At the top of a quadcopter's mast, this seat carries a round satellite receiver of 30 g and 46 mm diameter. The mast is a carbon tube, 7 mm outside and 5 mm inside, and its top 14 mm are free to be gripped. The receiver's underside is flat over the middle 32 mm and is held by an adhesive foam disc of 28 mm; its cable leaves from the rim, 6.5 mm above that flat. The receiver's compass must be turned to face forward and then hold its heading through rotor vibration near 97 Hz and 4 g landings. Expect sun, showers and a yearly need of 3,000.

The adhesive disc needs a flat face a little larger than itself, so the top is a disc of 29 mm, 1.5 mm thick at the rim. It flares down into a collar that slips over the mast.

The heading is set by turning the seat, so the collar is a slit clamp. A 1 mm slit runs 12 mm up from the lower end, and two lugs take an M2 screw 5 mm up. The wall is only 1.0 to 1.3 mm, so the screw can close it.

PA6-GF30 keeps its grip better than an unfilled plastic. The piece is moulded, parted at the disc, with a slide for the clamp.

The bore is drilled to 7.1 mm, 14 mm deep, to remove the mould's taper. Beyond it a 5 mm hole continues through the disc, and the step between them stops the mast. At 4 g the receiver weighs 1.2 N, which is light work for this clamp.

CAD program (CadQuery, mm):

```python
"""Puck seat."""

import math
import cadquery as cq

DRAFT = 0.7
SLOPE = math.tan(math.radians(DRAFT))
M2_CLEAR = 2.2
LEAD_IN = 0.3
MAST_BORE = 5
COLLAR_D = 9.6
CLAMP_X, CLAMP_LUG, CLAMP_HALF, SLIT = -6.4, 4.8, 2.8, 1
SEAT_CLAMP_Z = 5
SEAT_GRIP, SEAT_H, SEAT_D, SEAT_T = 14, 18.5, 29, 2
MAST_FIT, CORE_PIN = 7.1, 6.4


def turned(profile):
    """A round body from its (radius, z) outline."""
    return cq.Workplane("XZ").polyline(profile).close().revolve(360, (0, 0), (0, 1))


def clamp_lugs(z):
    """Two lugs on a collar's rear side, which an M2 screw draws together."""
    return (
        cq.Workplane("XZ")
        .moveTo(-3, z - CLAMP_LUG / 2 - 0.2)
        .lineTo(-3, z + CLAMP_LUG / 2 + 0.2)
        .lineTo(CLAMP_X, z + CLAMP_LUG / 2)
        .threePointArc((CLAMP_X - CLAMP_LUG / 2, z), (CLAMP_X, z - CLAMP_LUG / 2))
        .close()
        .extrude(CLAMP_HALF, both=True)
    )


def clamp_slit(low, high):
    return cq.Workplane("XY").box(10, SLIT, high - low, centered=False).translate((-12, -SLIT / 2, low))


def puck_seat_blank():
    """As moulded, before the bore and the clamp's screw hole are drilled."""
    r, under = COLLAR_D / 2, SEAT_H - SEAT_T
    core = turned([(0, 0), (CORE_PIN / 2, 0), (CORE_PIN / 2 - SEAT_GRIP * SLOPE, SEAT_GRIP), (0, SEAT_GRIP)])
    bore = turned([(0, 0), (MAST_BORE / 2 + SEAT_H * SLOPE, 0), (MAST_BORE / 2, SEAT_H), (0, SEAT_H)])
    return (
        turned([(0, 0), (r - 0.25, 0), (r - 0.15, 8.6), (r - 0.05, 8.9), (r + 0.05, under - 1.6), (r + 2, under - 0.8), (SEAT_D / 2 - 1, under - 0.2),
                (SEAT_D / 2, under + 0.5), (SEAT_D / 2, SEAT_H), (0, SEAT_H)])
        .union(clamp_lugs(SEAT_CLAMP_Z))
        .cut(core)
        .cut(bore)
        .cut(clamp_slit(0, SEAT_GRIP - 2))
    )


r = MAST_FIT / 2
mast = turned([(0, 0), (r + LEAD_IN, 0), (r, LEAD_IN), (r, SEAT_GRIP), (0, SEAT_GRIP + r * math.tan(math.radians(31)))])
screw = cq.Workplane("XZ").center(CLAMP_X, SEAT_CLAMP_Z).circle(M2_CLEAR / 2).extrude(CLAMP_HALF, both=True)

result = puck_seat_blank().cut(mast).cut(screw)
```
